We need the pivot shaft for a steering fin on an underwater vehicle, 120 a year. All radii are from the hull's axis. Two plastic bushes with 5.02 mm bores carry it, at 44.7 to 49.7 mm and at 54 to 59 mm. Two O-rings of 1.8 mm cord seal it between them, in an 8 mm bore. Inside, a 3 mm thick lever lies from 41.5 to 44.5 mm, with an opening of 3.05 × 5.1 mm. Nothing may reach inside 41 mm. Outside, the plastic fin has a socket to 87 mm, which from 72 mm outwards has a flat 1.5 mm from the shaft's own axis. An M2.5 screw enters through this flat at 79 mm, square to the long sides of the lever's opening. The shaft is pushed out from inside, through the seals, and mustn't cut them. The servo can stall at 0.45 N·m, and someone may knock the fin with 100 N at 90 mm. Seawater throughout.

The knock decides the material. At the middle of the outer bush it bends the shaft with 100 × 33.5 = 3,350 N·mm, which is 280 MPa on a 4.95 mm diameter. Annealed 316 would yield, so the bar is strain-hardened, with 690 MPa. It is turned and ground, and runs from 41.3 to 86 mm.

At the inner end two flats leave a tang 3 mm wide and 3.2 mm long. It fills the lever's opening and stands 0.2 mm beyond it, for a weld on the inner face. The lever then also keeps the shaft from pulling out.

In the fin a flat, 1 mm deep from 72 mm outwards, carries the torque. An M2.5 thread crosses it at 79 mm, where the bending moment is about a third of that at the bush, 100 × 11 = 1,100 N·mm. But flat and hole leave a section modulus of only 2.8 mm³, against 11.9 mm³ for the round bar, so the stress here can reach 390 MPa, more than at the bush. The hardened bar bears that too. For the seals' sake the tip and the start of the flat are 15° ramps, and the thread is countersunk on the round side.

CAD program (build123d, mm):

```python
"""Fin stock."""

from collections import namedtuple
from math import radians, tan
from build123d import *

Profile = namedtuple("Profile", "outside inside grooves", defaults=((), ()))  # (radius, along); grooves: root, rim, start, width
Drilling = namedtuple("Drilling", "place d depth thread sink reamed", defaults=(0, 0, False))  # thread: its depth; sink: across
PITCH = {2: 0.4, 2.5: 0.45, 3: 0.5, 4: 0.7, 5: 0.8, 6: 1, 11.11: 1.27}
SIDES = (-1, 1)


def backward(points):
    """The same outline, run the other way."""
    turns = [(-p[2],) if len(p) > 2 else () for p in points[1:]] + [()]
    return [(*p[:2], *turn) for p, turn in zip(points, turns)][::-1]


EDGE = 0.5
STOCK_R, STOCK_ENDS, TANG_W, TANG_L, STOCK_FLAT, STOCK_FLAT_FROM, FIN_SCREW_R = 2.475, (41.3, 86), 3, 3.2, 1.5, 72, 79
STOCK_RAMP, STOCK_TIP_L = 15, 2
STOCK_SLOPE = tan(radians(STOCK_RAMP))
FIN_STOCK = Profile([(STOCK_R - 0.3, STOCK_ENDS[0]), (STOCK_R, STOCK_ENDS[0] + EDGE), (STOCK_R, STOCK_ENDS[1] - STOCK_TIP_L), (STOCK_R - STOCK_TIP_L * STOCK_SLOPE, STOCK_ENDS[1])])
FIN_STOCK_HOLES = [Drilling(Pos(-STOCK_R, 0, FIN_SCREW_R) * Rot(0, -90, 0), 2.5, 6, 5, sink=3.5)]


def outline(points, plane=Plane.XY):
    with BuildSketch(plane) as sketch:
        with BuildLine():
            for a, b in zip(points, [*points[1:], points[0]]):
                if len(b) > 2:
                    RadiusArc(a[:2], b[:2], -b[2])
                else:
                    Line(a[:2], b)
        make_face()
    return sketch.sketch


def turn(profile, axis=Axis.Y):
    """The body of revolution, and its grooves."""
    plane = Plane.XY if axis == Axis.Y else Plane.XZ
    inside = profile.inside or [(0, profile.outside[0][1]), (0, profile.outside[-1][1])]
    revolve(outline([*profile.outside, *backward(inside)], plane), axis)
    for root, lip, start, width in profile.grooves:
        revolve(outline([(root, start), (lip + 0.5, start), (lip + 0.5, start + width), (root, start + width)], plane), axis, mode=Mode.SUBTRACT)


UP = (Align.CENTER, Align.CENTER, Align.MIN)


def drill(holes):
    """Plain, reamed, tapped and countersunk holes, each with the drill's point."""
    for hole in holes:
        r = hole.d / 2
        core = r - PITCH[hole.d] / 2 if hole.thread else r
        mouth = [(hole.sink / 2, 0), (r, r - hole.sink / 2)] if hole.sink else [(r, 0)]
        thread = [(r, -hole.thread), (core, -hole.thread)] if hole.thread else []
        section = outline([(0, 0), *mouth, *thread, (core, -hole.depth), (0, -hole.depth - 0.6 * core)], Plane(hole.place * Rot(90, 0, 0)))
        revolve(section, hole.place.z_axis, mode=Mode.SUBTRACT)


with BuildPart() as part:  # strain-hardened bar, ASTM A276 condition B, 690 MPa at yield
    turn(FIN_STOCK, Axis.Z)
    with Locations(*[(s * (TANG_W / 2 + 2), 0, STOCK_ENDS[0]) for s in SIDES]):
        Box(4, 8, TANG_L, align=UP, mode=Mode.SUBTRACT)
    flat = [(STOCK_FLAT, STOCK_FLAT_FROM), (STOCK_FLAT + 2, STOCK_FLAT_FROM - 2 / STOCK_SLOPE), (STOCK_FLAT + 2, STOCK_ENDS[1]), (STOCK_FLAT, STOCK_ENDS[1])]
    extrude(outline(flat, Plane.XZ), 4, both=True, mode=Mode.SUBTRACT)
    drill(FIN_STOCK_HOLES)

result = part.part
```
